- Guards the open lower end of a glass syringe barrel against knocks while technicians handle it.
- Datum: the glass's lower end face.
- Glass: 18.5 mm outside, stepped down to 16.8 for the last 1.5 mm; bore 14.57 mm.
- The plunger goes in through this end; its widest part is 14.65 mm.
- At the top of the stroke the pump's arm comes to 1 mm below the glass.
- Carries no working load. Splashes of reagent and cleaning with alcohol are usual.
- One on each syringe: 1,500 a year.

The glass is weakest at its edge, so the ring covers both the end face and the stepped outside. It is turned from 303 stainless, which bears splashes that are soon wiped off.

Only 1 mm is free below the glass. The lip under the end face is therefore 0.5 mm thick and leaves 0.5 mm to the arm. Its opening is 15 mm: wide enough for the plunger's 14.65 mm, yet narrow enough to cover most of the glass's end.

The socket is 16.85 mm across and 1.5 mm deep. That leaves 0.025 mm a side for adhesive on the 16.8 mm step, with a small chamfer at the mouth. The outside is 18.5 mm, flush with the barrel, so there is no step to catch a glove. Left square, the lower outside edge and both edges of the opening could cut a glove, or scrape the plunger, which passes with only 0.175 mm a side. The outside edge is therefore broken by 0.2 mm and the opening's two edges by 0.1 mm, which leaves 0.3 mm of the lip's thickness at the full 15 mm.

The part in CadQuery (millimetres):

```python
"""End ring. z = 0 is the lip's underside; the glass's lower end face lies at z = 0.5, and the glass extends upward."""

import cadquery as cq

EDGE = 0.3  # broken edge at the socket's mouth
RIM_EDGE, LIP_EDGE = 0.2, 0.1  # broken edges: lower outside, and both of the opening's, which the plunger passes
BARREL_D = 18.5
BOND_D = 16.85  # glued socket
RING_H, RING_LIP, RING_LIP_D = 2, 0.5, 15

# (diameter, z), both rising
RING_OUTSIDE = [(BARREL_D - 2 * RIM_EDGE, 0), (BARREL_D, RIM_EDGE), (BARREL_D, RING_H)]
RING_INSIDE = [(RING_LIP_D + 2 * LIP_EDGE, 0), (RING_LIP_D, LIP_EDGE), (RING_LIP_D, RING_LIP - LIP_EDGE), (RING_LIP_D + 2 * LIP_EDGE, RING_LIP),
               (BOND_D, RING_LIP), (BOND_D, RING_H - EDGE), (BOND_D + 2 * EDGE, RING_H)]

result = (
    cq.Workplane("XZ")
    .polyline([(d / 2, z) for d, z in RING_OUTSIDE + RING_INSIDE[::-1]])
    .close()
    .revolve(360, (0, 0), (0, 1))
)
```
